A robot's fixed foot carries its waist reducer and takes in the floor cables from behind. From the waist axis and mounting face, with angles anticlockwise from straight ahead as seen from above: eight M24 screws sit on an 800 mm circle, in pairs 15° apart about the diagonals, with 45 mm guide sleeves standing 14 mm up at 37.5° and 217.5°. The reducer's fixed side sits at 225 mm, with a 290 mm pilot and eighteen M16 threads on a 220 mm circle; a 35 mm cable trunk passes up its middle. Its oil drain faces down, 68 mm out at 60°. It brings 20 kN m of tilt. The turning frame starts at 256 mm. A 44 mm stop pin swings ±20° about a point 290 mm out at 108°, 140 mm up. Two circuit boards, 120 × 100 and 60 × 100 mm, must stay dry beside the rear plugs. A 190 × 170 mm connector plate and, next to it, a 321 × 170 mm lid over the boards are screwed on 440 mm behind the axis, centred 102 mm up. Yearly need: 1,000, for hosed-down halls.

One hollow body has to join a wide bolt circle to a narrow reducer, and house cables and boards. Sand-cast ductile iron does this in one piece, with the hood's side walls and the boards' pocket formed by cores. A sheet on eight M6 screws roofs the hood.

A cone leads the tilt from the 424 mm neck out to four feet; the outer wall is 24 mm. Under the reducer the ceiling is 35 mm thick. There 20 kN m puts about 4 × 20 / (18 × 0.22) = 20 kN on the hardest-pulled M16 screw.

The M24 screws bear on seats 90 mm up, so they are long and stretch enough to keep their tension. Four foot lands, 66 × 170 mm, are milled first, followed by the reducer's seat and the gasket faces at the back.

The boards' pocket is 74 mm deep behind 14 mm walls, thinned to 7.5 mm at the corner beside the screw recess at 225°, and pierced only by two threaded cable-gland holes. The stop pin's pocket has ends sloped at 20°, so the pin lies flat against them.

The recesses over the two rear pairs of M24 screws reach 5.5 mm past the front wall of the cable room behind the plugs. With a plain room, each would break through in a slot about 35 × 57 mm and let hose water in. So the room's core is cut back to leave 14 mm of iron between it and each recess. This iron runs up to the room's ceiling, as a lower top would leave a thin tongue of sand over it.

The 17 mm deep ring round the reducer's foot and the stop pin's pocket are open upward. Undrained, they would hold hose water at the reducer's seal and round the pin. An 8 mm hole drains each, drilled level from outside so that it breaks in 1 to 2 mm under the floor: the ring's at 270°, the pocket's below the pin's axle.

CAD program (CadQuery, mm):

```python
"""Base."""

import math
import cadquery as cq

EASY = 0.1  # on the large bores for the reducers' pilots, which the mill circles
DRAFT, STOCK = 0.025, 3
BASE_FRONT, BASE_HALF, BASE_RIM, BASE_WALL = 435, 357, 110, 24
BASE_CIRCLE, BASE_PAIR, BOLT_SEAT = 800, 15, 90
HOOD_TOP = 212
HOOD_BACK = 701
HOOD_FRONT = 412
HOOD_HEEL = 630
PANEL_X = 440
PANEL_Z = 102
PANEL_HIGH, WINDOW_HIGH = 170, 120
PLATE_SPAN = (-258, -68)
PLATE_WINDOW = (-233, -84)
LID_SPAN = (-63, 258)
LID_WINDOW = (-47, 233)
POCKET_HIGH, POCKET_DEEP, POCKET_WALL = 160, 74, 14
NECK_D, NECK_TOP, WAIST_SEAT = 424, 250, 225
STOP_PIN_ANGLE, STOP_PIN_R, STOP_PIN_D, STOP_BOSS_TOP = 108, 290, 44, 195
STOP_PIVOT = 140
STOP_SWING = 20
WAIST_OUTPUT, WAIST_CARRIER_CIRCLE = 290, 220
MEASURING_BOARD = (120, 100)
BOARD_INSET = 5
COARSE = {3: 0.5, 4: 0.7, 5: 0.8, 6: 1, 8: 1.25, 10: 1.5, 12: 1.75, 16: 2, 20: 2.5, 24: 3}  # ISO 261
FLIP = cq.Location((0, 0, 0), (1, 0, 0), 180)
LEAD = 0.8


def polar(radius, degrees):
    return radius * math.cos(math.radians(degrees)), radius * math.sin(math.radians(degrees))


def pos(x=0, y=0, z=0):
    return cq.Location((x, y, z))


def facing(point, way, x=None):
    return cq.Location(cq.Plane(point, x, way))


def side(way, y, at=(0, 0)):
    """A place at (x, z) on a face that looks left (way 1) or right (-1), y from the middle plane."""
    return facing((at[0], way * y, at[1]), (0, way, 0), (1, 0, 0))


def lift(z):
    return pos(0, 0, z)


def spin(degrees):
    return cq.Location((0, 0, 0), (0, 0, 1), degrees)


def ring(place, circle, angles):
    """Places on a bolt circle, at the given angles."""
    return [place * pos(*polar(circle / 2, a)) for a in angles]


def grid(place, xs, ys):
    return [place * pos(x, y) for x in xs for y in ys]


def both(size):
    return -size / 2, size / 2


def turned(outside):
    """A solid of revolution about z from rows of (diameter, z), with z rising."""
    points = [(0, outside[0][1]), *[(d / 2, z) for d, z in outside], (0, outside[-1][1])]
    return cq.Workplane("XZ").polyline(points).close().revolve(360, (0, 0, 0), (0, 1, 0)).val()


def across(span, high, r, low, top):
    """A block with rounded corners, over a span of x and between two levels."""
    block = cq.Workplane("XY", origin=(sum(span) / 2, 0, low)).rect(span[1] - span[0], high).extrude(top - low)
    return block.edges("|Z").fillet(r).val()


def drill_point(d):
    return d / 2 * math.tan(math.radians(20))


def machine(body, cuts):
    """Takes a machining table, with rows of (kind, places, size, depth) and a fine thread's pitch, out of a piece."""
    tools = []
    for kind, places, d, deep, *fine in cuts:
        if kind in ("pad", "slot"):
            tool = across(both(d[0]), d[1], 10 - 0.01, 0, deep + 1)
        elif kind == "face":
            tool = turned([(d, 0), (d, deep + 1)])
        elif kind == "bore":
            tool = turned([(d, -deep), (d, -LEAD), (d + 2 * LEAD, 0)])
        elif kind == "ream":
            tool = turned([(d, -deep), (d, 1)])
        elif kind == "drill":
            tool = turned([(0.02, -deep - drill_point(d)), (d, -deep), (d, 2)])
        else:
            pitch = fine[0] if fine else COARSE[d]
            core, end = d - pitch, deep + 2 * pitch
            tool = turned([(0.02, -end - drill_point(core)), (core, -end), (core, -deep), (d, -deep), (d, 2)])
        tools += [tool.moved(place) for place in places]
    return cq.Workplane(obj=body.val().cut(*tools).clean())


def outline(work, *corners):
    """A closed wire on a workplane through corners (x, y) or (x, y, radius)."""
    points, ends = [cq.Vector(c[0], c[1]) for c in corners], []
    for k, (corner, p) in enumerate(zip(corners, points)):
        a, b = (points[k - 1] - p).normalized(), (points[(k + 1) % len(points)] - p).normalized()
        r, half = corner[2] if len(corner) > 2 else 0, a.getAngle(b) / 2
        if r:
            run = r / math.tan(half)
            ends.append((p + a * run, p + (a + b).normalized() * (r / math.sin(half) - r), p + b * run))
        else:
            ends.append((p, None, p))
    work = work.moveTo(ends[0][2].x, ends[0][2].y)
    for start, middle, end in ends[1:] + ends[:1]:
        work = work.lineTo(start.x, start.y)
        if middle is not None:
            work = work.threePointArc((middle.x, middle.y), (end.x, end.y))
    return work.close()


def belt(circles, inset=0):
    """The outline of a band laid anticlockwise round circles (x, y, radius)."""
    circles, spans, edges = [(cq.Vector(x, y), r - inset) for x, y, r in circles], [], []
    for (a, ra), (b, rb) in zip(circles, circles[1:] + circles[:1]):
        spans.append(math.atan2((b - a).y, (b - a).x) - math.acos((ra - rb) / (b - a).Length))

    def on(circle, angle):
        return circle[0] + cq.Vector(math.cos(angle), math.sin(angle)) * circle[1]

    for k, circle in enumerate(circles):
        sweep = (spans[k] - spans[k - 1]) % math.tau
        edges.append(cq.Edge.makeThreePointArc(*[on(circle, spans[k - 1] + sweep * t) for t in (0, 0.5, 1)]))
        edges.append(cq.Edge.makeLine(on(circle, spans[k]), on(circles[(k + 1) % len(circles)], spans[k])))
    return cq.Wire.assembleEdges(edges)


def slab(circles, low, high, widest, edges=(0, 0)):
    """A cast plate with a belt's outline between two levels, drafted away from its widest level, with rounded edges."""
    levels = sorted({low, high, widest})
    body = cq.Workplane(obj=cq.Solid.makeLoft([belt(circles, abs(z - widest) * DRAFT).moved(lift(z)) for z in levels], True))
    for end, radius in zip(("<Z", ">Z"), edges):
        if radius:
            body = body.edges(end).fillet(radius)
    return body.val()


def oblong(x0, x1, y0, y1, r):
    return [(x0 + r, y0 + r, r), (x1 - r, y0 + r, r), (x1 - r, y1 - r, r), (x0 + r, y1 - r, r)]


def blend(casting, body, radius):
    """Joins a body to a casting, with a fillet where they meet."""
    old = cq.Compound.makeCompound(casting.edges().vals() + body.Edges())

    def is_seam(edge):
        return old.distance(cq.Vertex.makeVertex(*edge.positionAt(0.5).toTuple())) > 0.01

    return casting.union(body).edges().filter(is_seam).fillet(radius)


SIDES = (1, -1)
DIAGONALS = (45, 135, 225, 315)
BOLT_ANGLES = [a + half for a in DIAGONALS for half in both(BASE_PAIR)]
SLEEVE_ANGLES = BOLT_ANGLES[0], BOLT_ANGLES[4]
FEET = [spin(a) * pos(BASE_CIRCLE / 2 - 4) for a in DIAGONALS]
TRUNK_PITCH = 56
PANEL = facing((-PANEL_X, 0, PANEL_Z), (-1, 0, 0), (0, -1, 0))
PLATE_SCREWS, LID_SCREWS = (grid(pos(), range(a + 12, b, (b - a - 24) // gaps), both(PANEL_HIGH - 24)) for (a, b), gaps in ((PLATE_SPAN, 2), (LID_SPAN, 3)))
STANDOFF, STANDOFF_STUD = 12, 6
MEASURING_BOARD_AT, BATTERY = pos(62, 0, STANDOFF - POCKET_DEEP), pos(200, 0, -POCKET_DEEP)
BATTERY_SCREWS = grid(BATTERY, [0], both(76))
GLANDS = {32: pos(-22, 0, -POCKET_DEEP), 20: pos(142, -30, -POCKET_DEEP)}  # by thread: for the resolver cables, and the brake wires
NECK_CEILING = WAIST_SEAT - 35
WAIST_CARRIER_ANGLES = [60 + 120 * k + a for k in range(3) for a in (-37.5, -22.5, -7.5, 7.5, 22.5, 37.5)]
WAIST_CARRIER_SCREWS = ring(lift(NECK_CEILING) * FLIP, WAIST_CARRIER_CIRCLE, WAIST_CARRIER_ANGLES)
BASE_CLAMP = pos(-215, 0, 105) * FLIP
EARTH_POINT = facing((-370 - 140 * DRAFT, 200, 140), (-1, 0, -DRAFT), (0, -1, 0))  # bare of paint, behind the connector plate
WAIST_DRAIN = pos(*polar(68, 60)) * FLIP  # on the reducer's foot
STOP_PIN_AT = spin(STOP_PIN_ANGLE) * pos(STOP_PIN_R, 0, STOP_PIVOT)
STOP_AXLE = STOP_PIN_AT * facing((42.8, 0, 0), (1, 0, 0))
TUNNEL_TOP = HOOD_TOP - 2
HOOD_SCREWS = grid(lift(HOOD_TOP), (25 - HOOD_BACK, -555), both(2 * BASE_HALF - 25)) + grid(lift(HOOD_TOP), [-HOOD_FRONT - 12], (-300, -100, 100, 300))
SYNC_HOLE = 8  # each axis has two, which line up at its zero and take the calibration pin or fork
BASE_CUTS = [
    ("pad", [foot * FLIP for foot in FEET], (90, 200), STOCK),
    ("bore", [p * FLIP for p in ring(pos(), BASE_CIRCLE, SLEEVE_ANGLES)], 45, 16),
    ("face", [lift(NECK_CEILING) * FLIP], 252, STOCK),
    ("face", ring(lift(BOLT_SEAT), BASE_CIRCLE, BOLT_ANGLES), 48, STOCK),
    ("face", [lift(WAIST_SEAT + 8)], 352, STOCK),
    ("face", [lift(WAIST_SEAT)], 280, STOCK),
    ("bore", [lift(WAIST_SEAT + 8)], WAIST_OUTPUT + EASY, 8),
    ("slot", grid(PANEL, [0], both(PANEL_HIGH - 29)), (2 * LID_SPAN[1] + 14, 38), STOCK),  # the gaskets' lands, in strips
    ("slot", grid(PANEL, (PLATE_WINDOW[0] - 12, (PLATE_WINDOW[1] + LID_WINDOW[0]) / 2, LID_WINDOW[1] + 12), [0]), (39, WINDOW_HIGH + 10), STOCK),
    ("pad", [PANEL * pos(sum(LID_WINDOW) / 2, 0, -POCKET_DEEP)], (LID_WINDOW[1] - LID_WINDOW[0] - 4, WINDOW_HIGH - 4), STOCK),
]


def board_holes(size, place):
    return grid(place, both(size[0] - 2 * BOARD_INSET), both(size[1] - 2 * BOARD_INSET))


BASE_HOLES = [  # only the glands' holes pass the pocket's walls
    ("drill", WAIST_CARRIER_SCREWS, 17.5, 38),
    ("drill", [lift(NECK_CEILING) * WAIST_DRAIN], 22, 38),
    ("tap", [PANEL * p for p in PLATE_SCREWS + LID_SCREWS] + HOOD_SCREWS + [EARTH_POINT], 6, 12),
    ("drill", [STOP_AXLE], 16.5, 24),
    ("tap", [STOP_AXLE * lift(-66)], 16, 27),
    ("ream", [facing((NECK_D / 2 + 1, 0, NECK_TOP - 14), (1, 0, 0))], SYNC_HOLE, 12),
    ("tap", [side(way, BASE_HALF + 1, at) for way in SIDES for at in ((14, 82), (-580, 87))], 12, 18),  # for transport brackets
    ("tap", board_holes(MEASURING_BOARD, PANEL * MEASURING_BOARD_AT * lift(-STANDOFF)), 3, STANDOFF_STUD + 1),
    ("tap", [PANEL * p for p in BATTERY_SCREWS], 4, 6),
    *[("tap", [PANEL * p], d, POCKET_WALL + 4, 1.5) for d, p in GLANDS.items()],
    ("tap", grid(BASE_CLAMP, [0], both(TRUNK_PITCH)), 8, 16),
    ("drill", [side(way, BASE_HALF, (-340, 178)) for way in SIDES], 25, 36),  # lifting eyes
    ("drill", [facing((0, -NECK_D / 2 - 1, WAIST_SEAT + 10), (0, -1, 0))], 8, 40),  # drains the ring round the reducer's foot
    ("drill", [STOP_PIN_AT * facing((50, 0, -23), (1, 0, 0))], 8, 30),  # drains the stop pin's pocket, under its axle
]


def base_plan(inset=0):
    r, back = 84 - inset, 30 - PANEL_X
    return [(back, 30 - BASE_HALF, 30 - inset), (218, 84 - BASE_HALF, r), (BASE_FRONT - 400, 0, 400 - inset), (218, BASE_HALF - 84, r), (back, BASE_HALF - 30, 30 - inset)]


def bolt_pair(r):
    return [(0, y, r) for y in both(BASE_CIRCLE * math.sin(math.radians(BASE_PAIR / 2)))]


def stop_pocket():
    """The stop pin lies against one of its two sloping ends."""
    r, lean = STOP_PIN_D / 2, math.radians(STOP_SWING)
    sizes = [(z, r + 1 + DRAFT * z, r / math.cos(lean) + max(z * math.tan(lean), DRAFT * z)) for z in (-26, 0, STOP_BOSS_TOP - STOP_PIVOT + 1)]
    return cq.Solid.makeLoft([belt(oblong(-x, x, -y, y, 8)).moved(lift(z)) for z, x, y in sizes], True).moved(STOP_PIN_AT)


def base_skin():
    cone = outline(
        cq.Workplane("XZ"),
        (0, 60), (350, 60), (350, BASE_RIM - 4), (250, 156, 30), (NECK_D / 2 + 2, 200, 50), (NECK_D / 2, NECK_TOP, 4), (0, NECK_TOP),
    ).revolve(360, (0, 0, 0), (0, 1, 0))
    base = cq.Workplane(obj=slab(base_plan(), 8, BASE_RIM, 8, (0, 10))).union(cone)
    for way in SIDES:  # the hood's side walls, with the lifting lugs
        wall = outline(
            cq.Workplane("XZ").workplane(offset=way * (BASE_HALF - 26)),
            (-HOOD_HEEL, 8, 6), (-298, 8), (-298, HOOD_TOP + 9, 40), (-370, HOOD_TOP + 9, 30),
            (-392, HOOD_TOP - 11, 12), (4 - HOOD_FRONT, HOOD_TOP, 10), (-HOOD_BACK - 3, HOOD_TOP, 6),
        ).extrude(way * 27)
        base = base.union(wall)
    back = outline(
        cq.Workplane("XZ").workplane(offset=20 - BASE_HALF),
        (2 - PANEL_X, 8), (-352, 8), (-356, HOOD_TOP, 25), (2 - PANEL_X, HOOD_TOP, 4),
    ).extrude(2 * (BASE_HALF - 20))
    base = base.union(back)
    base = base.union(across(both(2 * LID_SPAN[1] + 4), PANEL_HIGH + 4, 10, -4, STOCK).moved(PANEL))
    base = blend(base, slab(oblong(-420, -120, -190, 190, 40), 60, TUNNEL_TOP, 60, (0, 16)), 16)  # cable tunnel
    base = blend(base, slab(oblong(-44, 44, -66, 66, 30), -60, STOP_BOSS_TOP - STOP_PIVOT, -60, (0, 6)).moved(STOP_PIN_AT), 6)
    base = base.cut(cq.Workplane(obj=stop_pocket()))
    for foot in FEET:
        base = base.union(slab(bolt_pair(33), -STOCK, 20, -STOCK).moved(foot))
        base = base.cut(slab(oblong(-34, 70, -88, 88, 30), BOLT_SEAT + STOCK, BOLT_SEAT + 60, BOLT_SEAT + 60, (5, 0)).moved(foot))
    return base.cut(turned([(276, WAIST_SEAT + STOCK), (278, WAIST_SEAT + 8 + STOCK), (356, WAIST_SEAT + 8 + STOCK), (360, NECK_TOP + 1)]))


def base_room():
    """Open below."""
    dome = outline(
        cq.Workplane("XZ"),
        (0, 0), (328, 0), (326, BASE_RIM - 22), (232, 128, 30), (168, NECK_CEILING - STOCK, 15), (46, NECK_CEILING - STOCK, 12), (45, 280), (0, 280),
    ).revolve(360, (0, 0, 0), (0, 1, 0))
    room = cq.Workplane(obj=slab(base_plan(BASE_WALL), -40, BASE_RIM - 40, 0)).union(dome)
    room = room.union(slab(oblong(18 - PANEL_X, -100, -168, 168, 30), 0, NECK_CEILING - 6, 0, (0, 12)))
    room = room.union(slab(oblong(17 - PANEL_X, -370, -310, 310, 16), 0, NECK_CEILING - 10, 0, (0, 8)))
    room = room.union(across(PLATE_WINDOW, WINDOW_HIGH, 12, -35, 10).moved(PANEL))
    span = (LID_WINDOW[0] - POCKET_WALL, LID_WINDOW[1] + POCKET_WALL)
    walls = across(span, POCKET_HIGH + 2 * POCKET_WALL + 60, 12 + POCKET_WALL, -POCKET_DEEP - POCKET_WALL, 0)
    room = room.cut(walls.moved(PANEL * pos(0, 30)))
    for foot in FEET:
        room = room.cut(slab(oblong(-35, 60, -90, 90, 32), -45, BASE_RIM, BASE_RIM).moved(foot))
    for foot in FEET[1:3]:  # iron between the cable room and the rear screws' recesses
        room = room.cut(slab(oblong(-49, 85, -103, 103, 45), BOLT_SEAT - POCKET_WALL, NECK_CEILING, NECK_CEILING).moved(foot))
    room = room.cut(slab(oblong(-19, 19, -44, 44, 12), -100, 0, -100).moved(BASE_CLAMP))
    room = room.cut(slab(oblong(-76, 50, -46, 46, 20), -44, 40, 40).moved(STOP_PIN_AT))
    for place in ring(pos(), BASE_CIRCLE, BOLT_ANGLES):
        room = room.union(turned([(29, -30), (31, 0), (28, BOLT_SEAT + 30)]).moved(place))
    return room


def board_pocket():
    """The dry room of the boards."""
    window = across(LID_WINDOW, WINDOW_HIGH, 12, STOCK - POCKET_DEEP, STOCK)
    pocket = across(LID_WINDOW, POCKET_HIGH, 12, STOCK - POCKET_DEEP, -17)
    return cq.Workplane(obj=window.moved(PANEL)).union(pocket.moved(PANEL))


base = base_skin().cut(base_room()).cut(board_pocket())
result = machine(base, BASE_CUTS + BASE_HOLES)
```
